400 a year: a bar across a ride-on toy, where a child rests both feet while an adult pushes. It has to slide out sideways by hand when the toy is converted, once its one screw is out.

Measured from the toy's middle, it passes through two 9 mm wooden sides with inner faces at ±85 mm and 26 mm bores, then through two 12 mm plates with outer faces at ±106.5 mm and 29 mm holes. A block above it holds an M6 nut at the middle. The screw comes from below, M6 x 45 with a 90 degree countersunk head, and must not stand out where feet or floors can meet it.

Load: 250 N downward, 150 mm from the middle, and 90 N sideways. The toy may be 400 mm wide at most. Indoor use.

A 1 inch beech dowel, 25.4 mm, needs no turning and has 0.6 mm of clearance in the 26 mm bores, so it slides by hand. It is sawn to 350 mm, which leaves 68 mm outside each plate for a foot, and is oiled.

The wooden sides carry it, because the plates' holes are larger. From the load to the side's outer face is 56 mm: 250 × 56 = 14 N·m, or about 9 MPa.

The 6.6 mm screw hole is in the middle. Until the play in the sides is taken up, it can see up to 250 × 150 = 38 N·m, about 43 MPa; to be tested. The countersink is opened to 16 mm, which sinks the head 1.7 mm below the round of the dowel. The same screw holds the dowel against the 90 N pull.

Both ends have a 1 mm chamfer, which helps them find the bores.

The model, in FreeCAD:

```python
"""Footrest. Its length runs along Z, with the origin at the toy's middle; -Y is down on the toy, where the screw goes in."""

import FreeCAD as App
import Part
from FreeCAD import Vector

EASE = 1  # chamfer on both ends
FOOTREST_D, FOOTREST_L = 25.4, 350  # a 1 inch dowel right through
LOCK_SINK_D = 16  # sinks the lock screw's head below the round of the footrest
CLEAR_D = 6.6
OVERCUT = 1  # the lock hole's tools start and end this far outside the dowel


def lock_hole():
    start = Vector(0, -FOOTREST_D / 2 - OVERCUT, 0)
    up = Vector(0, 1, 0)
    hole = Part.makeCylinder(CLEAR_D / 2, FOOTREST_D + 2 * OVERCUT, start, up)
    # 90 degree countersink, so its depth equals its radius
    sink_r = LOCK_SINK_D / 2 + OVERCUT
    sink = Part.makeCone(sink_r, 0, sink_r, start, up)
    return hole.fuse(sink)


footrest = Part.makeCylinder(FOOTREST_D / 2, FOOTREST_L, Vector(0, 0, -FOOTREST_L / 2))
end_edges = [e for e in footrest.Edges if isinstance(e.Curve, Part.Circle)]
footrest = footrest.makeChamfer(EASE, end_edges)
footrest = footrest.cut(lock_hole())

result = footrest
Part.show(result)
```
